A 3D lidar stands on the lid of a cleaning robot, and its metal body, post and screws need a cover that leaves the window free and can be wiped with a wet cloth. Measured from the lidar's axis and the lid's flat top, the body is up to 59 mm across and ends 45 mm up, its neck is 42 mm across up to 53 mm, and the window begins there; two 4.2 mm tapping screws come up through the lid 48 mm to either side and stand 11 mm out of it. The lid stays flat for 110 mm ahead of the axis and 180 mm to each side. Yearly need: 1,000.

This is a light cover with a visible face, so I mould it in black ABS with a wall of about 2.5 mm. The cheeks slope, so inner faces set only 2.1 mm sideways from the outer ones would leave them just 1.1 to 1.7 mm thick. I set them 1.9 mm lower as well. At 45° that gives (2.1 + 1.9) × 0.71 = 2.8 mm, and on the flattest slope, 30°, 2.1 × 0.50 + 1.9 × 0.87 = 2.7 mm.

It is 48 mm high. The top ring has a 43 mm opening, 0.5 mm clear of the neck all round, and its underside lies 0.5 mm above the body. The window stays wholly above it.

The foot is an ellipse of 144 × 190 mm. That puts the screws well inside the outline, and it still fits on the flat part of the lid. Above a low step a cone rises to the ring, with an arched cheek on each side.

Two posts inside take the screws from below, so none shows. Their holes are 25 mm deep and start at 3.4 mm, for thread-forming screws that reach 11 mm in. Above holes of 22 mm the posts would be solid, over 5 mm thick up to the visible face, and would leave sink marks in it. At 25 mm, 3.2 mm is left over the middle of each hole and 2 mm at its nearest edge. I give the face a fine texture to hide what sinking remains.

Every outer face narrows upward and the inside is open below, so the tool opens in one straight line without slides.

The model, in CadQuery:

```python
"""Plinth."""

import cadquery as cq

PLINTH_HIGH = 48
SIDES = (1, -1)


def shape(*corners):
    """A sketch from corners (u, v) or (u, v, radius)."""
    points = [c[:2] for c in corners]
    sketch = cq.Sketch().polygon(points + points[:1])
    for u, v, radius in (c for c in corners if len(c) == 3):
        sketch = sketch.reset().vertices(cq.selectors.NearestToPointSelector((u, v, 0))).fillet(radius)
    return sketch.reset()


def rod(at, d, length, far_d):
    """An upright cone."""
    return cq.Workplane(obj=cq.Solid.makeCone(d / 2, far_d / 2, length, cq.Vector(*at), cq.Vector(0, 0, 1)))


PLINTH_SCREWS = [s * 48 for s in SIDES]
PLINTH_ROWS = [(0, 0, 72, 95), (16, 0, 70, 93), (18, 0, 67, 90), (19, 7, 55, 76), (27, 10, 49, 65), (35, 7, 41, 49), (41, 2, 35, 38), (PLINTH_HIGH, 0, 31, 31)]  # height, shift back, half axes
CHEEK_PROUD, CHEEK_EDGE = 2.5, [(-78, 17.5), (-58, 26, 30), (-36, 35, 60), (14, 38, 90), (62, 27, 60), (90, 17.5)]  # the arched cheek on each side of the cone


def plinth_cone(wall, rows):
    ellipses = [
        cq.Wire.makeEllipse(
            a - 0.85 * wall,
            b - 0.85 * wall + 0.01,
            cq.Vector(0, y, z - max(wall, 0) * (0.75 if 0 < z < PLINTH_HIGH else 1)),
            cq.Vector(0, 0, 1),
            cq.Vector(1, 0, 0),
        )
        for z, y, a, b in rows
    ]
    return cq.Workplane(obj=cq.Solid.makeLoft(ellipses, True))


def plinth_body(wall):
    """A step, and on it the cone that surrounds the lidar."""
    arch = (
        cq.Workplane("YZ", origin=(-80, 0, 0))
        .placeSketch(shape((CHEEK_EDGE[0][0], 0), *((y, z - wall, *r) for y, z, *r in CHEEK_EDGE), (CHEEK_EDGE[-1][0], 0)))
        .extrude(160)
    )
    return (
        plinth_cone(wall - CHEEK_PROUD, [(10, *PLINTH_ROWS[3][1:]), *PLINTH_ROWS[3:]])
        .translate((0, 0, -0.75 * wall))  # lowered like the cone's inner face, to keep the wall on a slope
        .intersect(arch)
        .union(plinth_cone(wall, PLINTH_ROWS))
    )


plinth = plinth_body(0).cut(plinth_body(2.5))
for x in PLINTH_SCREWS:
    plinth = plinth.union(rod((x, 0, 0), 8, 40, 9).intersect(plinth_body(1.2)))
    plinth = plinth.cut(rod((x, 0, 0), 3.4, 25, 3.2))  # deeper than the screw needs, against sink marks in the face
plinth = plinth.cut(cq.Workplane("XY", origin=(0, 0, PLINTH_HIGH + 1)).circle(21.5).extrude(-5))

result = plinth
```
